Plates ride on this shelf inside a robot's body, which is open left and right. Guests lift them off from either side.

Datum is the shelf's centre, x toward the open sides, y toward the closed walls:
- The walls are 357 mm apart at the level of the shelf. It is put in from the side, over the studs, where they are only 349 mm apart.
- Four brackets, each 40 mm wide, stand at x ±80. Their M5 studs are at y ±161.
- It must take a 300 mm plate lying flat, and 10 kg anywhere, also right at an open edge.
- It may reach up to 15 mm beyond the body's sides, which are at x ±171.
- Wiped with wet cloths all day; hot plates come and go.
- 400 a year.

A flat 10 mm acrylic sheet does all of this. It is smooth to wipe, and laser cutting leaves clean edges. With 10 kg in the middle of the 322 mm between studs, the stress is 8 N m / 5,600 mm³ = 1.4 MPa and the sag about 0.8 mm.

The shelf is 346 mm long, which leaves over 1 mm at each wall as it passes over the studs, and nearly 6 mm once it lies down. It is 336 mm wide at the walls and bows out by 11 mm at each open side, to 358 mm in the middle. That gives the plate more room and stays 8 mm beyond the body.

The open edges overhang the brackets by up to 79 mm. 10 kg there pulls up on the far two studs with 100 × 79 / 180 = 44 N, more than the shelf's own weight holds down, so it is fastened at all four studs. The holes are 6.5 mm, drilled in a jig, because acrylic grows almost 1 mm over that length in 40 °C. Corners have a 3 mm radius.

CAD program (CadQuery, mm):

```python
"""Shelf."""

import cadquery as cq

RIB_X = 80
SHELF_T = 10
SHELF_L = 346
SHELF_W = 336
SHELF_BOW = 11
SHELF_STUD_Y = 161
SHELF_HOLE = 6.5

x, y = SHELF_W / 2, SHELF_L / 2

shelf = (
    cq.Workplane("XY")
    .moveTo(-x, y)
    .lineTo(x, y)
    .threePointArc((x + SHELF_BOW, 0), (x, -y))
    .lineTo(-x, -y)
    .threePointArc((-x - SHELF_BOW, 0), (-x, y))
    .close()
    .extrude(SHELF_T)
    .edges("|Z")
    .fillet(3)
    .faces(">Z")
    .workplane(origin=(0, 0, SHELF_T))
    .rarray(2 * RIB_X, 2 * SHELF_STUD_Y, 2, 2)
    .hole(SHELF_HOLE)
)

result = shelf
```
